- Bearing in the upper half of a lift-off door hinge. Three hinges to a door; 1800 a year.
- Datum: the lower face of the upper barrel, on the hinge axis.
- Upper barrel: 16 mm across, stainless, bored 12 mm and 32 deep.
- Lower barrel: 16 mm across, its top face 2 mm below the datum. Its stainless pin is 9.6 mm thick and stands 30 mm up from that face, into the bore.
- Loads: the leaf weighs 35 kg and may rest on one hinge alone. Someone hauling on the locked door loads the top hinge sideways with up to 1.1 kN.
- The barrels are welded on, so the two halves can lean by 1.5 degrees to each other and must still turn freely.
- No one will oil it.

Stainless on stainless seizes when dry, so phosphor bronze goes between them, turned from bar.

The lean fixes the length. With a 10 mm bore on the 9.6 mm pin there is 0.4 mm of play. Over 14 mm of bore that allows 1.6 degrees. A bush filling the 32 mm hole would hold the pin over nearly its whole length and allow only 0.8, and bind.

A 2 mm flange fills the gap between the barrels and carries the leaf. It is 15.5 mm across, just inside the barrels, and 343 N on the 78 mm² between its broken edges presses with about 4 MPa. Sideways, 1.1 kN over 9.6 x 14 mm makes some 8 MPa, which is also light for this bronze.

The body above the flange is 12 mm long and 12.03 mm across, a press fit in the 12 mm bore. Its leading edge is broken by 0.4 mm so that it starts straight, and so is the bore's mouth, where the pin enters.

The part in OpenSCAD (millimetres):

```openscad
// Hinge bush. The flange carries the leaf's weight.
// z = 0 is the middle of the flange, 1 mm below the datum; the body points up.

$fn = 96;

EDGE_BREAK = 0.4;
HINGE_RING = 2;
HINGE_PIN_D = 10;
HINGE_BUSH_D = 12;
BUSH_L = 12;  // short, so that a barrel may lean by 1.5 degrees
BUSH_PRESS = 0.03;
BUSH_FLANGE_D = 15.5;

module bush() {
    pin_r = HINGE_PIN_D / 2;
    bush_r = (HINGE_BUSH_D + BUSH_PRESS) / 2;
    flange_r = BUSH_FLANGE_D / 2;
    bottom = -HINGE_RING / 2;
    top = HINGE_RING / 2 + BUSH_L;

    rotate_extrude()
        polygon([
            [pin_r + EDGE_BREAK, bottom],
            [flange_r - EDGE_BREAK, bottom],
            [flange_r, bottom + EDGE_BREAK],
            [flange_r, HINGE_RING / 2],
            [bush_r, HINGE_RING / 2],
            [bush_r, top - EDGE_BREAK],
            [bush_r - EDGE_BREAK, top],
            [pin_r, top],
            [pin_r, bottom + EDGE_BREAK]
        ]);
}

bush();
```
